An inspection arm's elbow must stay put when the power fails. Design the worm that drives it.

The wheel is stock bronze: module 1.5, 30 teeth, right hand, throated for a worm of 18 mm pitch diameter, axes 31.65 mm apart. The ratio is 30:1.

Along the worm, zero is level with the wheel's axis. Two angular contact bearings, 12 × 28 × 8, sit at -40 to -32 and at +24 to +32. The housing opens only at the minus end. The wheel is fitted first and the upper bearing cannot pass it, so that bearing is already in place when the worm goes in.

The motor's 6 mm shaft, with a 2 mm key from -63.5 to -55.5, reaches from -68 to -52, inside a 14 mm passage. The motor's pilot fills that passage up to -66. The elbow gives 25 N m, 50 at peak. Greased; two a year.

Holding without power asks for a small lead angle. A single start on 18 mm gives 4.8 degrees, which friction should hold. At 50 N m the wheel pushes along the worm with 50 / 0.0225 = 2.2 kN.

The worm is turned from 42CrMo4. Its thread is hardened and polished, as it slides on bronze. It is 28 mm long and 21 over the crests. The necks beside it are 14 mm, just under the thread's root, so the tool runs out freely. They also form the shoulders that press on the bearings.

The two journals differ. The lower is 12.02, for a bearing pressed on at the bench. The upper is 11.98, because the worm is screwed past the wheel and must slide into the waiting ring; retaining compound then holds it.

The tail is 11.5 mm, clear of its passage, with a 6 mm keyed bore 15 deep for the motor.

CAD program (build123d, mm):

```python
"""Elbow worm."""

import math
from functools import cache
from build123d import *

KEYS = {6: (2, 2, 1.2), 8: (3, 3, 1.8), 10: (3, 3, 1.8), 12: (4, 4, 2.5), 15: (5, 5, 3), 20: (6, 6, 3.5), 35: (8, 7, 4)}  # DIN 6885: width, height, seat
BEARINGS = {"608": (8, 22, 7), "6003": (17, 35, 10), "6004": (20, 42, 12), "6005": (25, 47, 12),
            "6007": (35, 62, 14), "6902": (15, 28, 7), "7001": (12, 28, 8), "7202": (15, 35, 11)}  # ISO 15
PRESS, SLIP = 0.02, 0.04  # interference and clearance, on the diameter
ELBOW_WORM = (1.5, 30, 18)
ELBOW_BOTTOM = 40
ELBOW_PLUG_L = 28
Z = Vector(0, 0, 1)
ON_BASE = (Align.CENTER, Align.CENTER, Align.MIN)


def drill(mouths, way, diameter, depth, sink=None):
    """Holes from each mouth along way; sink is the diameter of a 90 degree countersink."""
    with Locations(*[Plane(origin=mouth, z_dir=way).location for mouth in mouths]):
        Cylinder(diameter / 2, depth, align=ON_BASE, mode=Mode.SUBTRACT)
        if sink:
            Cone(sink / 2, diameter / 2, (sink - diameter) / 2, align=ON_BASE, mode=Mode.SUBTRACT)


def turned(start, outside, inside=(), lead=0.5):
    """Half section of a round piece about z. outside and inside: (diameter, up to z) from start on. Edges get a lead-in."""
    def steps(rows):
        return [(d / 2, z) for (d, to), at in zip(rows, [start, *(to for _, to in rows)]) for z in (at, to)]

    corners = steps(outside) + steps(inside or [(0, outside[-1][1])])[::-1]
    outline = []
    for a, b, c in zip([corners[-1], *corners], corners, [*corners[1:], corners[0]]):
        back, on = Vector(a) - Vector(b), Vector(c) - Vector(b)
        convex = on.cross(back).Z > 0 and b[0] > 0 and min(back.length, on.length) > 2.1 * lead > 0
        outline += [Vector(b) + way.normalized() * lead for way in (back, on)] if convex else [Vector(b)]
    with BuildSketch(Plane.XZ) as section:
        Polygon(*outline, align=None)
    return section.sketch


def keyway_to(bore):
    width, height, seat = KEYS[bore]
    return bore / 2 + height - seat + 0.2


def keyway(bore, start, end, twin=False):
    """Keyway in a hub about z, toward +x; its twin lies toward -x."""
    with Locations((0, 0, start)):
        Box(keyway_to(bore) * (1 + twin), KEYS[bore][0], end - start, align=(Align.CENTER if twin else Align.MIN, Align.CENTER, Align.MIN), mode=Mode.SUBTRACT)


def lead_angle(module, teeth, diameter):
    return round(math.degrees(math.asin(module / diameter)), 1)


def worm_lead(module, teeth, diameter):
    return round(math.pi * module / math.cos(math.radians(lead_angle(module, teeth, diameter))), 2)


def worm_root_width(module, teeth, diameter):
    return round(worm_lead(module, teeth, diameter) / 2 - 2.5 * module * math.tan(math.radians(20)), 1)


def worm_grooves(gearing, half):
    """Turns of a right-hand groove over z = -half to half; it crosses +x at z = 0."""
    module, _, diameter = gearing
    lead, root, top = worm_lead(*gearing), diameter / 2 - 1.25 * module, diameter / 2 + module + 0.3
    narrow = worm_root_width(*gearing) / 2
    wide = narrow + (top - root) * math.tan(math.radians(20))
    with BuildSketch(Plane.XZ) as section:
        Polygon((root, -narrow), (top, -wide), (top, wide), (root, narrow), align=None)
    turn = Solid.sweep(section.sketch.faces()[0], Wire([Edge.make_helix(lead, lead, diameter / 2)]), is_frenet=True)
    count = math.ceil(half / lead + 0.5)
    return [Pos(0, 0, k * lead) * turn for k in range(-count, count)]


ELBOW_THREAD_HALF = 14
ELBOW_WORM_TOP = 32
LOWER_JOURNAL, UPPER_JOURNAL = BEARINGS["7001"][0] + PRESS, BEARINGS["7001"][0] - SLIP / 2


@cache
def make_elbow_worm():
    """Its lower bearing is pressed on at the bench. The upper one can't pass the wheel, so it waits in the housing and the worm slides into it."""
    module, _, diameter = ELBOW_WORM
    width = BEARINGS["7001"][2]
    half, tail = ELBOW_THREAD_HALF, 4 - ELBOW_BOTTOM - ELBOW_PLUG_L
    rows = [(11.5, -ELBOW_BOTTOM), (LOWER_JOURNAL, width - ELBOW_BOTTOM), (14, -half), (diameter + 2 * module, half), (14, ELBOW_WORM_TOP - width), (UPPER_JOURNAL, ELBOW_WORM_TOP)]
    with BuildPart() as worm:
        revolve(turned(tail, rows, lead=0.3), Axis.Z)
        drill([(0, 0, tail)], Z, 6, 15)
        keyway(6, tail, tail + 9)
        for groove in worm_grooves(ELBOW_WORM, half):
            add(groove, mode=Mode.SUBTRACT)
    return worm.part


result = make_elbow_worm()
```
